A warehouse robot carries 500 kg on six wheels. On each flank a beam joins one drive wheel to one castor and rocks on a pin, so that both stay on the floor. We need 600 beams a year.

All positions are from the drive wheel's axis, in the beam's middle plane:
- Wheel hub outside (flange 118 mm) and reducer inside, both on an 80 mm pilot, joined by four M8 screws on a 100 mm circle.
- Pivot boss, 45 mm across: 200 mm behind, same height.
- Castor seat, a steel plate 84 mm long and 10 mm thick: centred 340 mm behind, underside 10 mm above, against the inner face.
- The castor's wheel swings under the beam between 297 and 383 mm behind, its top 15 mm below the axis.
- Rubber stops, 20 mm across, tops 45 mm below: 405 mm behind and 84 mm ahead. They must end the swing at 2.8° each way.
- Loads: 1.4 kN up at the drive wheel, 50 mm outboard; 1.8 kN up at the castor, as much as 83 mm inboard.

The castor pushes well to one side, so the beam is twisted as much as bent. A flat 12 mm plate of S235 takes that, welds to the boss and the seat, and is laser cut in one outline. The 80 mm pilot is then bored.

The lower edge arches to 2 mm above the axis where the castor swings, which clears its wheel by 17 mm. That leaves 43 mm of depth, the weakest section. There 1.8 kN at 83 mm gives about 88 MPa of shear, and with 34 MPa of bending about 155 MPa combined, against a yield of 235.

Beyond the arch the edge drops to two heels, 34.4 mm below the axis at the rear and 30.6 mm at the front. The heights differ because the stops lie at different distances from the pivot, and both must touch at 2.8°.

Round the wheel the plate widens to a 124 mm circle, 3 mm more than the hub flange on each side. A 40 mm eye lies between wheel and pivot.

The model, in FreeCAD:

```python
"""Side rocker. About the wheel's axis; x runs forward."""

import math
import FreeCAD as App
import Part
from FreeCAD import Vector

WHEEL_D = 180
AXLE_Z = WHEEL_D / 2
FLOOR = 30
ROCKER_T = 12
PIVOT_Y = -200
ROCKER_SWING = 2.8
BOSS_D = 45
CASTOR_H = 100
REAR_CASTOR_Y = -340
BUFFER_D = 20
BUFFER_H = 15
ROCKER_BUFFERS = (-405, 84)
ROCKER_BACK, ROCKER_EYE_D, ROCKER_EYE_Y = 45, 40, -120
HUB_FLANGE_D = 118
WHEEL_UNIT = {"pilot": 80, "bolt_r": 50, "bolt_angle": 45}
CLEAR = {3: 3.4, 4: 4.5, 5: 5.5, 6: 6.6, 8: 9, 10: 11}


def polar(r, angle):
    return (r * math.cos(math.radians(angle)), r * math.sin(math.radians(angle)))


def circle_of(r, count, first=0):
    return [polar(r, first + 360 * k / count) for k in range(count)]


def flange_holes(unit):
    return circle_of(unit["bolt_r"], 4, unit["bolt_angle"])


CENTRE = [(0, 0)]
HUB_SCREWS = flange_holes(WHEEL_UNIT)


def pierce(shape, points, d):
    for x, y in points:
        shape = shape.cut(Part.makeCylinder(d / 2, ROCKER_T + 2, Vector(x, y, -ROCKER_T / 2 - 1)))
    return shape


def heel(distance, swing):
    """How far under the pivot a rocker's edge lies, to meet a buffer at that distance after that swing."""
    return (AXLE_Z - FLOOR - BUFFER_H) * math.cos(math.radians(swing)) - (distance + BUFFER_D / 2) * math.sin(math.radians(swing))


(rear, front), arch = ROCKER_BUFFERS, CASTOR_H - AXLE_Z - 8
tail, toe = rear - BUFFER_D / 2 - 6, rear + BUFFER_D / 2
rear_heel, front_heel = (-heel(abs(y - PIVOT_Y), ROCKER_SWING) for y in ROCKER_BUFFERS)

outline = [(tail, rear_heel), (toe, rear_heel), (toe + 10, arch), (PIVOT_Y - 70, arch), (PIVOT_Y - 40, rear_heel), (0, rear_heel), (0, front_heel), (front + 20, front_heel), (front + 20, 0),
           (0, ROCKER_BACK), (REAR_CASTOR_Y - 20, ROCKER_BACK), (tail, 20)]
points = [Vector(x, y, -ROCKER_T / 2) for x, y in outline]
rocker = Part.Face(Part.makePolygon(points + points[:1])).extrude(Vector(0, 0, ROCKER_T))
hub = Part.makeCylinder(HUB_FLANGE_D / 2 + 3, ROCKER_T, Vector(0, 0, -ROCKER_T / 2))
rocker = rocker.fuse(hub).removeSplitter()

# every upright edge of the outline
corners = [e for e in rocker.Edges if abs(e.Vertexes[0].Z - e.Vertexes[-1].Z) > ROCKER_T / 2]
rocker = rocker.makeFillet(6, corners)

rocker = pierce(rocker, CENTRE, WHEEL_UNIT["pilot"])
rocker = pierce(rocker, HUB_SCREWS, CLEAR[8])
rocker = pierce(rocker, [(PIVOT_Y, 0)], BOSS_D + 0.2)
rocker = pierce(rocker, [(ROCKER_EYE_Y, 5)], ROCKER_EYE_D)

result = rocker
Part.show(result)
```
